Five parallel bars, 5,000 a year, carry the eight top plates of a welding table and must hold them in one plane, 27.75 mm above a welded tube frame 1,143 mm long. Measured from the bar's middle, plate centres lie at ±76.2, ±228.6, ±381 and ±533.4 mm, and each plate has two locators, 25.4 mm either side of its centre, whose 13.7 mm pilots reach 3.5 mm below the seat face and need 0.3 mm of play, while their M10 screws reach 17 mm below it and pull with 20 kN. Rows of 15.9 mm tool holes run 25.4 mm either side of the bar's centreline, and tools pass down through them beside the bar.

The tool holes limit the width. Their edges lie 17.45 mm from the centreline, so a 22 mm bar leaves 6.4 mm on each side for tools and still has 4 mm of wall beside each pilot bore.

The bar is S355, sawn to the frame's full 1,143 mm and welded down first. Facing, boring and tapping follow after stress relief, with all five bars in one setting, because welding would spoil any plane cut earlier.

Each of the 16 holes starts as a 14 mm bore, 4.5 mm deep. That gives the pilot its 0.3 mm of play and 1 mm of space beneath. Below it the M10 thread runs to 19.5 mm, so the screw engages 12.5 mm, more than one diameter, and stops 2.5 mm before the thread ends. The 8.5 mm core hole stops at 24 mm, which leaves a 3.75 mm floor over the frame tube.

CAD program (build123d, mm):

```python
"""Seat bar."""

from build123d import *

IN = 25.4
TOP_DEPTH = 6.25 * IN  # work face to the underside of the corner pads
GRID = 2 * IN
PLATES = 8
COLUMNS = 3
PLATE_PITCH = COLUMNS * GRID
PLATE_T = 16
PILOT_D = 14
TUBE_H = 100
FRAME_L = 45 * IN
PAD_T = 15
SEAT_W, SEAT_H = 22, TOP_DEPTH - PLATE_T - TUBE_H - PAD_T
SEAT_BORE_DEPTH, SEAT_TAP_DEPTH, SEAT_CORE, SEAT_CORE_DEPTH = 4.5, 19.5, 8.5, 24
M10 = 10
PLATE_XS = [(i - (PLATES - 1) / 2) * PLATE_PITCH for i in range(PLATES)]
MOUNT_XS = [x + side * GRID / 2 for x in PLATE_XS for side in (-1, 1)]
HANGING = (Align.CENTER, Align.CENTER, Align.MAX)

with BuildPart() as bar:
    Box(FRAME_L, SEAT_W, SEAT_H, align=HANGING)
    with Locations(*[(x, 0) for x in MOUNT_XS]):  # pilot bore over an M10 thread
        CounterBoreHole(M10 / 2, PILOT_D / 2, SEAT_BORE_DEPTH, SEAT_TAP_DEPTH)
        Hole(SEAT_CORE / 2, SEAT_CORE_DEPTH)

result = bar.part
```
